A floor robot hides its infrared sensors behind dark windows in its round side wall. This one closes a recess 1.4 mm deep with a ledge 2 mm wide all round. Measured from the robot's vertical axis and the floor, the recess runs from z 37.5 to 61.5, and its ends are the planes x = 29 and y = −28. Its corners have radii of 2.5 at the first end and 8 at the second. The wall's outer face has a radius of 148.3 at z 32 and 147.7 at z 67.5. The window must pass infrared, look black, survive knocks against furniture and never stand proud of the wall. Each robot has two such openings, so 200,000 are needed a year.

Infrared must pass and furniture will knock it, so I choose dark, infrared-passing polycarbonate, injection-moulded.

The window is 1.2 thick in the 1.4 recess. Its face therefore lies 0.2 below the wall and does not catch on furniture. It follows the wall's curve and lean, so that step is even all round. The outline is 0.2 smaller than the recess on every side, which gives a height of 23.6 and corner radii of 2.3 and 7.8. The ledge behind it takes the adhesive.

The piece spans about 68° of the wall. Its end faces stay parallel to the planes that bound the recess, so the window widens outward. It can be pushed in along the diagonal between x and y, and it leaves the mould the same way, without slides.

CAD program (CadQuery, mm):

```python
"""Window right."""

import cadquery as cq

SPLIT_Z = 32
SHOULDER_Z = 67.5
WALL_R = 148.3
WALL_TOP_R = 147.7
WINDOW_Z, WINDOW_H, WINDOW_FROM_SEAM, WINDOW_FROM_MIDDLE = 49.5, 24, 28, 29
WINDOW_T = 1.2
WINDOW_PLAY = 0.2
REBATE = 1.4


def side_wall(inset, z):
    """A point of the leaning side wall, so far under its outer face."""
    return WALL_R + (WALL_TOP_R - WALL_R) * (z - SPLIT_Z) / (SHOULDER_Z - SPLIT_Z) - inset, z


def window_field(inset):
    """The right rear window's outline, drawn through the wall."""
    low, height = WINDOW_Z - WINDOW_H / 2 + inset, WINDOW_H - 2 * inset
    side = (
        cq.Workplane("YZ")
        .moveTo(-170, low)
        .rect(170 - WINDOW_FROM_SEAM - inset, height, centered=False)
        .extrude(160)
        .edges("|X")
        .fillet(8 - inset)
    )
    rear = (
        cq.Workplane("XZ")
        .moveTo(WINDOW_FROM_MIDDLE + inset, low)
        .rect(170 - WINDOW_FROM_MIDDLE - inset, height, centered=False)
        .extrude(160)
        .edges("|Y")
        .fillet(2.5 - inset)
    )
    return side.intersect(rear)


pane = (
    cq.Workplane("XZ")
    .polyline([
        side_wall(REBATE, SPLIT_Z),
        side_wall(REBATE - WINDOW_T, SPLIT_Z),
        side_wall(REBATE - WINDOW_T, 65),
        side_wall(REBATE, 65),
    ])
    .close()
    .revolve(360, (0, 0, 0), (0, 1, 0))
)

result = window_field(WINDOW_PLAY).intersect(pane)
```
